- Ties the nut of a ball screw to a fixed plate. The screw, with a detector head on it, travels up and down past the plate.
- Datum: the plate's face; the screw's axis is parallel to it, 75 mm away.
- Nut: body 28 mm across; flange 50 mm across with two flats, on the lower side; four M5 screws on a 40 mm circle at 45°.
- Plate: two M8 screws come through it, 22 mm apart and level.
- On the way the part passes through a 68 mm wide slot in the moving back plate.
- Force along the screw: 1 kN rated, 2 kN peak, both ways.
- Yearly need: 300.

The force acts 75 mm from the plate, so the part is a short cantilever. It is milled as one aluminium block, 97 mm deep and 25 mm high.

At peak load the bracket prises about its lower or upper edge, 12.5 mm from the screws. Each M8 screw then sees 2 × 75 / 12.5 / 2 = 6 kN, which a tightened M8 holds with ease. The threads run into the end of the block.

The width is 44 mm. That leaves 12 mm to each side of the slot, and 8 mm of wall round the 28.05 mm bore that centres the nut. The nut's flange bears on the lower face, where the M5 threads are. The two free corners are rounded.

The part in build123d (millimetres):

```python
"""Nut bracket. The plate's face lies at y = 270, and the screw's axis at x = 45, y = 195; z points up, and the block's lower face is at z = 780."""

import math
from collections import namedtuple
from functools import cache
from build123d import *

ADD = Mode.ADD
CUT = Mode.SUBTRACT
X, Y, Z = Vector(1, 0, 0), Vector(0, 1, 0), Vector(0, 0, 1)


def polar(radius, degrees):
    return radius * math.cos(math.radians(degrees)), radius * math.sin(math.radians(degrees))


def at(x, y, z, way=Z):
    """A place whose z axis points along way."""
    way = Vector(way).normalized()
    across = X if abs(way.X) < 0.9 else Y
    return Plane(origin=(x, y, z), x_dir=across - way * across.dot(way), z_dir=way).location


def circle(centre, diameter, count, first=0):
    return [centre * Pos(*polar(diameter / 2, first + 360 * k / count)) for k in range(count)]


def grid(centre, across, along):
    return [centre * Pos(u, v) for u in across for v in along]


def rod(places, diameter, z0, z1, mode=ADD):
    """A cylinder along the z axis of each place."""
    one = Solid.make_cylinder(diameter / 2, abs(z1 - z0), Plane((0, 0, min(z0, z1))))
    add([one.moved(p) for p in (places if isinstance(places, list) else [places])], mode=mode)


def bore(places, diameter, z0, z1):
    rod(places, diameter, z0, z1, CUT)


def figure(corners, inset=0.0):
    """A wire through corners (u, v) or (u, v, radius), counter-clockwise, with its sides moved in by inset."""
    edges, ends = [], []
    for before, corner, after in zip(corners[-1:] + corners[:-1], corners, corners[1:] + corners[:1]):
        p = Vector(*corner[:2])
        a, b = (p - Vector(*before[:2])).normalized(), (Vector(*after[:2]) - p).normalized()
        turn = math.atan2(a.cross(b).Z, a.dot(b))
        left = Z.cross(a + b).normalized()
        p += left * (inset / math.cos(turn / 2))
        radius = corner[2] - math.copysign(1, turn) * inset if len(corner) > 2 and corner[2] else 0
        lead = radius * abs(math.tan(turn / 2))
        ends.append((p - a * lead, p + left * math.copysign(radius / math.cos(turn / 2) - radius, turn), p + b * lead))
    for (start, middle, end), following in zip(ends, ends[1:] + ends[:1]):
        if (end - start).length > 1e-6:
            edges.append(Edge.make_three_point_arc(start, middle, end))
        if (following[0] - end).length > 1e-6:
            edges.append(Edge.make_line(end, following[0]))
    return Wire(edges)


def prism(corners, plane, w0, w1, inset=0.0):
    return Solid.extrude(plane.offset(w0) * Face(figure(corners, inset)), plane.z_dir * (w1 - w0))


def slab(corners, plane, w0, w1, mode=ADD):
    add(prism(corners, plane, w0, w1), mode=mode)


CAP = "ISO4762"
POST = "standoff"
PITCH = {3: 0.5, 4: 0.7, 5: 0.8, 6: 1, 8: 1.25, 10: 1.5, 12: 1.75, 16: 2}
STUD = 8  # length of a standoff's thread
Bolts = namedtuple("Bolts", "kind d length grip places sunk", defaults=[0])


def reach(bolts):
    """How far below each place the thread is cut."""
    return math.ceil((STUD if bolts.kind == POST else bolts.sunk + bolts.length) + 1.5 * PITCH[bolts.d])


def tapped(*patterns, through=0):
    """Threads at their major diameter; through is the thickness of a wall that they pass."""
    for b in patterns:
        bore(b.places, b.d, -b.grip, -b.grip - through if through else -reach(b))


Guide = namedtuple("Guide", "rail rail_high high wide long across along rail_screw block_screw pitch hole recess sunk")
GUIDE_20 = Guide(20, 17.5, 30, 44, 77, 32, 36, 5, 5, 60, 6, 9.5, 8.5)  # HGH20CA, on balls
END_NEAR = 290
LIFT_X = 45
LIFT_PLATE_T = 20
LIFT_Y = END_NEAR - LIFT_PLATE_T
SLED_Y = LIFT_Y - GUIDE_20.high
SCREW_Y = SLED_Y - 45
NUT_Z0 = 780
NUT_Z1 = 805
SCREW = at(LIFT_X, SCREW_Y, 0)
NUT_BRACKET_BOLTS = Bolts(CAP, 8, 35, LIFT_PLATE_T, grid(at(LIFT_X, END_NEAR, (NUT_Z0 + NUT_Z1) / 2, Y), (-11, 11), [0]))
NUT_BOLTS = Bolts(CAP, 5, 20, 10, circle(SCREW * at(0, 0, NUT_Z0 - 10, -Z), 40, 4, 45))


@cache
def make_nut_bracket():
    with BuildPart() as bracket:
        slab([(LIFT_X - 22, SCREW_Y - 22, 4), (LIFT_X + 22, SCREW_Y - 22, 4), (LIFT_X + 22, LIFT_Y), (LIFT_X - 22, LIFT_Y)], Plane.XY, NUT_Z0, NUT_Z1)
        bore(SCREW, 28.05, NUT_Z0, NUT_Z1)
        tapped(NUT_BRACKET_BOLTS, NUT_BOLTS)
    return bracket.part


result = make_nut_bracket()
```
